- Central housing of a model-car servo; holds motor, angle sensor and gear pins. Datum: body centre at base, x towards output, z up, mm.
- Outline 40.2×20.2, between cover (z=4.2) and top case (z=26.6, inside 38×18 less Ø4.1 posts round the corner screws and, at the two upper screws, ribs 4.25 wide and 1.1 deep).
- Faces at z=21.5: motor Ø17×18, x=−9.75, nose Ø5×1.5, M1.6 screws y=±5.5; sensor Ø13×4.5, x=10.1, nose Ø4×3, shaft Ø3, M1.6 screws y=±5.
- Ø1.5 pins, upper ends held in the top case, up to 50 N here: x=−0.9 from z=22.1, gear resting at z=24.1; x=−10.15 from z=27.3, gear at z=29.6.
- Their wheels: Ø15.3, z=23.7–24.9; Ø15.4, z=25.4–27.1, hollow Ø8.6 inside. Output wheel Ø17.3 above z=27.7. Motor pinion Ø3.55 to z=25.5.
- Bush, bore 5, x=10.1, z=27.4–29.9, 90 N.
- 2 mm screws: four pass at ±17.8/±7.8; two thread in from above at 3.1/±8, tips z=17.9.
- Lead grommet 6×3.6, output end, z=3.7.
- Grease, damp air; 50,000 yearly.

Everything is located from one deck, 1.2 mm thick with its top at z = 23.3. The part is moulded in PA6-GF30 for stiffness and cored from both sides of that deck, with 1.2 mm walls below it.

The second pin lies 0.4 mm from the motor's axis, so the deck can't hold it. A hood, 6.8 mm across, stands over the pinion and carries the pin in a socket 2.3 mm deep. It fits inside the hollow wheel, and is cut away at a radius of 7.85 mm so that the first wheel passes with 0.2 mm to spare.

The bush sits on a hollow boss braced by three ribs. Its spigot has eight flutes, so the lands between them give when the bush is pushed on. Crush ribs in the pin sockets and the motor's seat take up the moulding's play, and eight more on the upper lip centre the top case. The upper screws reach 5.4 mm, tips included, into the deck and two bosses under it.

CAD program (CadQuery, mm):

```python
"""Middle case."""

import math
import cadquery as cq

LENGTH, WIDTH, HEIGHT = 40.2, 20.2, 39.4
OUTPUT_FROM_END = 10
CORNER_R = 0.6
DRAFT = 0.5
WALL = 1.2
SEAM_BREAK = 0.15
LEAD_IN = 0.3
LOW_SEAM, HIGH_SEAM = 4.2, 26.6
TOP_LENGTH, TOP_WIDTH, TOP_WALL = 40.0, 20.0, 1.0  # follows the middle case's draft
PILOT_D = 1.65
CLEAR_D = 2.25
CASE_SCREW_X = 17.8
CASE_SCREW_Y = 7.8
POST_R = 2.05
CHANNEL_MOUTH_D = 2.6
TOP_SCREW_X = 3.1
TOP_SCREW_Y = 8.0
TOP_SCREW_Z = 37.9
TOP_SCREW_L = 20  # reaches bosses under the deck
TOP_SCREW_BOSS_Z = TOP_SCREW_Z - TOP_SCREW_L - 0.6
SCREW_BOSS_D, PILOT_BOSS_D = 3.6, 4.3  # round a clearance hole, and round a thread
CHEEK_T = 1.0
CHEEKS_W = CLEAR_D + 2 * CHEEK_T
PRESSURE_ANGLE = 20
MOTOR_CENTRES, PIN_CENTRES, OUTPUT_CENTRES = 8.85, 9.25, 11.0
BACKLASH_2 = 0.06
BACKLASH_4 = 0.03


def involute(angle):
    return math.tan(angle) - angle


def wheel(pinion, teeth, centres, backlash, tip_d, root_d):
    """The toothing that runs with a pinion at that centre distance; its shift leaves the backlash."""
    module, pinion_teeth, pinion_shift = pinion[:3]
    alpha, mean_teeth = math.radians(PRESSURE_ANGLE), (pinion_teeth + teeth) / 2
    working = math.acos(module * mean_teeth * math.cos(alpha) / centres)
    shifts = mean_teeth * (involute(working) - involute(alpha) - backlash / 2 / centres) / math.tan(alpha)
    return module, teeth, shifts - pinion_shift, tip_d, root_d


PINION_1 = (0.35, 10, 0.35, 4.4, 2.85)
PINION_3 = (0.6, 9, 0.3, 7.0, 4.35)
WHEEL_2 = wheel(PINION_1, 43, PIN_CENTRES, BACKLASH_2, 15.35, 13.85)
OUTPUT_WHEEL = wheel(PINION_3, 27, OUTPUT_CENTRES, BACKLASH_4, 17.3, 14.7)
OUTPUT_X = LENGTH / 2 - OUTPUT_FROM_END
MIDDLE_X = OUTPUT_X - OUTPUT_CENTRES
END_X = MIDDLE_X - PIN_CENTRES
MOTOR_X = MIDDLE_X - MOTOR_CENTRES
DECK_Z = 23.3
UNDER_DECK = DECK_Z - WALL
GEAR_1_HUB_Z = 24.1
END_PLAY = 0.25
PIN_D = 1.5
PIN_BOSS_D = 3.4
SEAT_PLAY, SOCKET_PLAY = 0.06, 0.02  # of the motor's moulded seat, and of the pins' sockets
CRUSH_R, CRUSH_GRIP, LIGHT_GRIP = 0.4, 0.04, 0.01  # the ribs that take up that play
MIDDLE_PIN_Z = 22.1
END_PIN_Z = 27.3
HOOD_D, HOOD_BORE, HOOD_CEILING, HOOD_Z, HOOD_BOSS_Z, HOOD_CLEAR_R = 6.8, 4.6, 26.5, 27.6, 29.6, 7.85
BUSH_BORE = 5
BUSH_H = 2.5
BUSH_Z = 27.4
DECK_BOSS_D, FLUTES, FLUTE_R, FLUTE_DEPTH = 6.0, 8, 1.0, 0.1  # the bush's spigot is fluted, so that its lands can give
DECK_RIBS, DECK_RIB_L = (-45, 0, 45), 9.2
MOTOR_D = 17
MOTOR_Z = 21.5
REGISTER_PLAY, POCKET_PLAY = 0.02, 0.1  # a side: round a bush that locates, and round a body that only passes
NOSE_D = 5.0
MOTOR_SCREW_PITCH = 11
MOTOR_CLEAR_D = 2.0
POT_BUSH_D = 4
POT_BUSH_H = 3
POT_SCREW_PITCH = 10
POT_SHAFT_D = 3
POT_Z = MOTOR_Z
PARTITION_H = 9
LIP_T = 1.0
LIP_H = 1.1
LIP_PLAY = 0.05
LIP_LEAD = 0.2
LIP_CORNER = 5.1
LIP_LOW_H, LIP_LOW_L, WELL_CLEAR = 0.6, 8, 0.3  # where a wheel passes over or beside the lip
LIP_RIB_X, LIP_RIB_Y = 14.7, 4.6  # eight crush ribs on the lip set the top case on the middle case without play
NOTCH_W, NOTCH_H, NOTCH_DRAFT = 5.8, 3.2, 3  # squeezes the grommet's rubber by a sixth, onto the lead
LEAD_Z = 3.7  # the grommet's top lies at 5.7, so that the case tilts into the standard bay of 41 x 20.7
CASE_SCREWS = [(sx * CASE_SCREW_X, sy * CASE_SCREW_Y) for sx in (-1, 1) for sy in (-1, 1)]
TOP_SCREWS = [(TOP_SCREW_X, sy * TOP_SCREW_Y) for sy in (-1, 1)]
MOTOR_SCREWS = [(MOTOR_X, sy * MOTOR_SCREW_PITCH / 2) for sy in (-1, 1)]
POT_SCREWS = [(OUTPUT_X, sy * POT_SCREW_PITCH / 2) for sy in (-1, 1)]


def up(z, x=0):
    """A level sketch plane whose features grow upward."""
    return cq.Workplane("XY", origin=(x, 0, z))


def down(z):
    """A level sketch plane whose features grow downward."""
    return cq.Workplane(cq.Plane((0, 0, z), (1, 0, 0), (0, 0, -1)))


def cone(x, z, bottom_r, top_r, h):
    return cq.Workplane(obj=cq.Solid.makeCone(bottom_r, top_r, h, cq.Vector(x, 0, z)))


def ribbed(x, floor, mouth, d, play, grip):
    """A bore that centres a round part of diameter d on six crush ribs; grip is each rib's interference."""
    ribs = up(floor, x).polarArray(d / 2 + CRUSH_R - grip, 0, 360, 6).circle(CRUSH_R).extrude(mouth - floor)
    return up(floor, x).circle((d + play) / 2).extrude(mouth - floor).cut(ribs)


lip_x, lip_y = (size / 2 - TOP_WALL - LIP_PLAY for size in (TOP_LENGTH, TOP_WIDTH))
outline = cq.Sketch().rect(LENGTH, WIDTH).vertices().fillet(CORNER_R)
case = (
    up(LOW_SEAM)
    .placeSketch(outline)
    .extrude(HIGH_SEAM - LOW_SEAM, taper=DRAFT)
    .faces(">Z")
    .edges()
    .chamfer(SEAM_BREAK)
)

# Locating lip and gear well
lip = (
    up(HIGH_SEAM)
    .rect(2 * lip_x, 2 * lip_y)
    .extrude(LIP_H)
    .cut(up(HIGH_SEAM).pushPoints(CASE_SCREWS).rect(LIP_CORNER, LIP_CORNER).extrude(LIP_H))
    .cut(up(HIGH_SEAM).pushPoints(TOP_SCREWS).rect(CHEEKS_W + 1, CHEEKS_W).extrude(LIP_H))
    .faces(">Z")
    .edges(">X or <X or >Y or <Y")
    .chamfer(LIP_LEAD)
)
case = case.union(lip)
proud = LIP_PLAY + LIGHT_GRIP - CRUSH_R
rib_h = LIP_H - LIP_LEAD
lip_rib = (
    cq.Workplane("XZ")
    .polyline([(0, 0), (CRUSH_R, 0), (CRUSH_R, rib_h - LEAD_IN), (CRUSH_R / 2, rib_h), (0, rib_h)])
    .close()
    .revolve(360, (0, 0, 0), (0, 1, 0))
    .val()
)
for x, y in ((LIP_RIB_X, lip_y + proud), (lip_x + proud, LIP_RIB_Y)):
    case = case.union(up(HIGH_SEAM).rarray(2 * x, 2 * y, 2, 2).eachpoint(lambda loc: lip_rib.moved(loc), True))
low_end = OUTPUT_X + LIP_LOW_L / 2
case = case.cut(up(HIGH_SEAM + LIP_LOW_H).rect(LENGTH, LIP_LOW_L).extrude(LIP_H))
case = case.cut(
    up(HIGH_SEAM + LIP_LOW_H, (TOP_SCREW_X + low_end) / 2).rect(low_end - TOP_SCREW_X, WIDTH).extrude(LIP_H)
)
well = (
    up(DECK_Z)
    .rect(2 * (lip_x - LIP_T), 2 * (lip_y - LIP_T))
    .extrude(HIGH_SEAM - DECK_Z)
    .union(up(DECK_Z).pushPoints(TOP_SCREWS).circle(CLEAR_D / 2).extrude(HIGH_SEAM - DECK_Z))
    .cut(up(DECK_Z).pushPoints(CASE_SCREWS).circle(POST_R).extrude(HIGH_SEAM - DECK_Z))
)
case = (
    case.cut(well)
    .cut(up(HIGH_SEAM).rect(2 * (lip_x - LIP_T), 2 * (lip_y - LIP_T)).extrude(LIP_H))
    .cut(up(DECK_Z, END_X).circle(WHEEL_2[3] / 2 + WELL_CLEAR).extrude(HEIGHT - DECK_Z))
    .cut(up(HIGH_SEAM + LIP_LOW_H, OUTPUT_X).circle(OUTPUT_WHEEL[3] / 2 + WELL_CLEAR).extrude(LIP_H))
)

# Room under the deck, between four screw columns
room = (
    cq.Sketch()
    .rect(LENGTH - 2 * WALL, WIDTH - 2 * WALL)
    .push(CASE_SCREWS)
    .circle(POST_R + 0.1, mode="s")
    .reset()
    .clean()
    .vertices()
    .fillet(0.4)
)
case = case.cut(up(LOW_SEAM).placeSketch(room).extrude(UNDER_DECK - LOW_SEAM, taper=DRAFT))
case = case.cut(
    up(LOW_SEAM).pushPoints(CASE_SCREWS).circle(CHANNEL_MOUTH_D / 2).extrude(HIGH_SEAM - LOW_SEAM, taper=DRAFT)
)

# Partition of the motor's pocket, and pads for the faces of motor and sensor
case = case.union(
    down(UNDER_DECK)
    .moveTo(MOTOR_X + MOTOR_D / 2 + POCKET_PLAY + WALL / 2, 0)
    .rect(WALL, WIDTH - WALL)
    .extrude(PARTITION_H, taper=DRAFT)
)
pad_h = UNDER_DECK - MOTOR_Z
for x, pitch in ((MOTOR_X, MOTOR_SCREW_PITCH), (OUTPUT_X, POT_SCREW_PITCH)):
    case = case.union(up(MOTOR_Z, x).circle(HOOD_D / 2).extrude(pad_h))
    case = case.union(up(MOTOR_Z, x).slot2D(pitch + SCREW_BOSS_D, SCREW_BOSS_D, 90).extrude(pad_h))
case = case.union(up(MOTOR_Z, MIDDLE_X).circle(PIN_BOSS_D / 2).extrude(pad_h))

# Bosses for the top screws
boss_h = UNDER_DECK - TOP_SCREW_BOSS_Z
case = case.union(
    down(UNDER_DECK)
    .pushPoints(TOP_SCREWS)
    .circle(PILOT_BOSS_D / 2)
    .extrude(boss_h, taper=DRAFT)
    .intersect(down(UNDER_DECK).rect(LENGTH, WIDTH - WALL).extrude(boss_h))
)

# On the deck: the hood over the pinion, which carries the end pin
hood = (
    up(DECK_Z, MOTOR_X)
    .circle(HOOD_D / 2)
    .extrude(HOOD_Z - DECK_Z)
    .union(up(HOOD_Z, END_X).circle(PIN_BOSS_D / 2 + 0.2).extrude(HOOD_BOSS_Z - HOOD_Z))
    .cut(up(DECK_Z, MIDDLE_X).circle(HOOD_CLEAR_R).extrude(HOOD_BOSS_Z - DECK_Z))
)
case = case.union(hood).cut(
    up(DECK_Z, MOTOR_X).circle(HOOD_BORE / 2).extrude(HOOD_CEILING - DECK_Z, taper=DRAFT)
)

# The middle pin's boss, and the ribbed hollow boss under the output gear
case = case.union(up(DECK_Z, MIDDLE_X).circle(PIN_BOSS_D / 2).extrude(GEAR_1_HUB_Z - DECK_Z))
deck_rib = up(DECK_Z, DECK_RIB_L / 2).rect(DECK_RIB_L, TOP_WALL).extrude(2 * WALL, taper=DRAFT)
for angle in DECK_RIBS:
    case = case.union(deck_rib.rotate((0, 0, 0), (0, 0, 1), angle).translate((OUTPUT_X, 0, 0)))
case = case.union(cone(OUTPUT_X, DECK_Z, DECK_BOSS_D / 2 + 0.05, DECK_BOSS_D / 2, BUSH_Z - DECK_Z))
spigot_r, spigot_top = BUSH_BORE / 2, BUSH_Z + BUSH_H - END_PLAY
flutes = (
    up(BUSH_Z, OUTPUT_X)
    .polarArray(spigot_r + FLUTE_R - FLUTE_DEPTH, 0, 360, FLUTES)
    .circle(FLUTE_R)
    .extrude(spigot_top - BUSH_Z)
)
case = case.union(up(BUSH_Z, OUTPUT_X).circle(spigot_r + CRUSH_GRIP).extrude(spigot_top - BUSH_Z).cut(flutes))
case = case.cut(  # lead-in for the bush
    cq.Workplane("XZ", origin=(OUTPUT_X, 0, 0))
    .polyline([(spigot_r - 0.2, spigot_top), (spigot_r + 0.2, spigot_top - 2 * LEAD_IN), (spigot_r + 0.2, spigot_top)])
    .close()
    .revolve(360, (0, 0, 0), (0, 1, 0))
)

# Holes
case = case.cut(up(POT_Z, OUTPUT_X).circle(POT_BUSH_D / 2 + REGISTER_PLAY).extrude(POT_BUSH_H + 0.2))
case = case.cut(up(POT_Z, OUTPUT_X).circle(POT_SHAFT_D / 2 + 0.15).extrude(spigot_top - POT_Z))
case = case.cut(ribbed(MOTOR_X, MOTOR_Z, DECK_Z, NOSE_D, SEAT_PLAY, LIGHT_GRIP))
for x, d in ((MOTOR_X, NOSE_D), (OUTPUT_X, POT_BUSH_D)):
    case = case.cut(cone(x, MOTOR_Z, d / 2 + LEAD_IN, d / 2 - 0.1, LEAD_IN + 0.1))
for x, mouth, floor in ((MIDDLE_X, GEAR_1_HUB_Z, MIDDLE_PIN_Z), (END_X, HOOD_BOSS_Z, END_PIN_Z)):
    case = case.cut(ribbed(x, floor, mouth, PIN_D, SOCKET_PLAY, LIGHT_GRIP))
    case = case.cut(cone(x, mouth - LEAD_IN, PIN_D / 2 - 0.1, PIN_D / 2 + 0.1, LEAD_IN))
case = case.cut(
    up(MOTOR_Z).pushPoints(MOTOR_SCREWS + POT_SCREWS).circle(MOTOR_CLEAR_D / 2).extrude(DECK_Z - MOTOR_Z)
)
case = case.cut(
    down(DECK_Z).pushPoints(TOP_SCREWS).circle(PILOT_D / 2 + 0.03).extrude(DECK_Z - TOP_SCREW_BOSS_Z, taper=DRAFT)
)

# Upper part of the notch for the grommet
case = case.cut(
    up(LOW_SEAM, LENGTH / 2 - WALL / 2)
    .rect(2 * WALL, NOTCH_W)
    .extrude(LEAD_Z + NOTCH_H / 2 - LOW_SEAM, taper=NOTCH_DRAFT)
)

result = case
```
